A toggle latch's lever turns in this part, which stands on a plate on the box. Positions are from the plate's joint edge, the case wall and the centreline.

- Plate: top face 2.6 mm up, flat from 1.4 mm back, sheet 0.8 mm thick, hollow below. Four slots of 3.2 × 1.0 mm are centred 3.1 and 7.9 mm back, 7.1 mm either side. Nothing may touch the wall.
- Pivot: a 2 mm pin across the latch, 8.5 mm back and 7.5 mm up, held against outer faces 15 mm apart.
- Lever: 13 mm wide. Its front end sweeps a radius of 2.75 mm about the pin. Its flat back, which passes 1.87 mm above the pin's axis and falls 4° to the rear when shut, must be stopped between 100° and 130° open.
- Loads: 150 N on the pin toward the lid, 300 N briefly at each closing; about 245 N on the open stop if the lever is forced.
- Height limit 12 mm.
- Indoor use, bright look, 500,000 a year.

An inverted channel does both jobs: its cheeks hold the pin, and its roof ties them together and stops the lever. It is 0.8 mm DC01 strip from a progressive die, clinched into the plate and then chrome plated with it.

The roof ends 5.6 mm back. That clears the lever's front end by about 0.25 mm and meets its back at 121°. Forced hard, the roof's edge may mark slightly. The cheeks run on to 10.9 mm, past the pin, with 0.9 mm reliefs where the bends end. The pin holes are 2.1 mm, for 0.1 mm of play.

Two 3 mm tabs a side fold inward under the plate. The pull tips the bracket forward: 300 × 4.9 / 6.4 = 230 N, or 115 N on each rear tab. Its fold sees 115 × 0.5 / 0.32 = 180 MPa in bending plus 48 MPa in tension. That passes the 200 MPa yield, so the tabs will bed in slightly at the first closing.

The model, in OpenSCAD:

```openscad
// Bracket.

$fn = 96;

T = 0.8;
EDGE_R = 0.4;  // corners of punched outlines
PLATE_H = 2.6;
CHANNEL_W = 15;
CHANNEL_H = 9.1;
BEND_R = 0.6;
OUTER_R = BEND_R + T;
BEND_Z = CHANNEL_H - OUTER_R;
RELIEF_W = 0.9;  // notches where the bends end
TAB_W = 3;
CLINCH_L = 1.2;  // the tabs are folded inward under the plate
CLINCH_R = 0.2;
BRACKET_TABS = [-7.8, -3];
BRACKET_ROOF = -5.6;
CHEEK_R = 2.4;
CHEEK_TOP = 9.5;
CHEEK_FRONT_R = 1.6;
PIVOT_X = -8.5;
PIVOT_Z = 7.5;
RIVET_HOLE = 2.1;

eps = 0.01;

function unit(v) = v / norm(v);

// Arc in a square corner p, from the side along u to the side along v.
function corner_arc(p, u, v, r) =
    [for (i = [0 : $fn / 4])
        let (a = 360 * i / $fn)
        p + r * (u * (1 - sin(a)) + v * (1 - cos(a)))];

// Polygon with square corners [x, y] or, rounded, [x, y, radius].
module outline(corners) {
    n = len(corners);
    points = [for (c = corners) [c[0], c[1]]];
    polygon([for (i = [0 : n - 1])
        let (p = points[i],
             u = unit(points[(i + n - 1) % n] - p),
             v = unit(points[(i + 1) % n] - p))
        each (len(corners[i]) == 3 ? corner_arc(p, u, v, corners[i][2]) : [p])]);
}

// The cheek's corners [x, z, radius], from the roof's rear edge round the pivot to the foot.
function bracket_wall() =
    let (relief = BRACKET_ROOF - RELIEF_W,
         low = BEND_Z - RELIEF_W / 2,
         rear = PIVOT_X - CHEEK_R)
    [[BRACKET_ROOF, BEND_Z], [BRACKET_ROOF, low, EDGE_R], [relief, low, EDGE_R],
     [relief, CHEEK_TOP, CHEEK_FRONT_R], [rear, CHEEK_TOP, CHEEK_R], [rear, PLATE_H, EDGE_R]];

// A tab under a wall whose outer face lies at outer, folded inward.
module folded_tab(outer) {
    inner = outer - T;
    under = PLATE_H - T;
    tip = inner - CLINCH_L;

    intersection() {
        // folded section, reaching into the wall
        rotate([90, 0, 90])
            linear_extrude(TAB_W + 2 * eps, center = true)
                outline([[inner, PLATE_H + eps], [outer, PLATE_H + eps],
                         [outer, under - T, CLINCH_R + T],
                         [tip, under - T], [tip, under], [inner, under, CLINCH_R]]);

        // width and rounded tip
        translate([0, 0, under - T - eps])
            linear_extrude(2 * T + 3 * eps)
                outline([[-TAB_W / 2, tip, EDGE_R], [TAB_W / 2, tip, EDGE_R],
                         [TAB_W / 2, outer + eps], [-TAB_W / 2, outer + eps]]);
    }
}

// An inverted channel on its tabs.
module channel(wall, tabs) {
    outer = CHANNEL_W / 2;
    inner = CHANNEL_W / 2 - T;
    roof_x = wall[0][0];

    // roof and bends, reaching into the side walls
    translate([roof_x, 0, 0])
        rotate([90, 0, 90])
            linear_extrude(-roof_x)
                outline([[-outer, BEND_Z - eps], [-outer, CHANNEL_H, OUTER_R],
                         [outer, CHANNEL_H, OUTER_R], [outer, BEND_Z - eps],
                         [inner, BEND_Z - eps], [inner, CHANNEL_H - T, BEND_R],
                         [-inner, CHANNEL_H - T, BEND_R], [-inner, BEND_Z - eps]]);

    for (side = [0, 1])
        mirror([0, side, 0]) {
            // side wall
            translate([0, outer, 0])
                rotate([90, 0, 0])
                    linear_extrude(T)
                        outline(concat(wall, [[0, PLATE_H, EDGE_R], [0, BEND_Z]]));

            for (x = tabs)
                translate([x, 0, 0])
                    folded_tab(outer);
        }
}

module rivet_hole() {
    translate([PIVOT_X, 0, PIVOT_Z])
        rotate([90, 0, 0])
            cylinder(h = 2 * CHANNEL_W, d = RIVET_HOLE, center = true);
}

difference() {
    channel(bracket_wall(), BRACKET_TABS);
    rivet_hole();
}
```
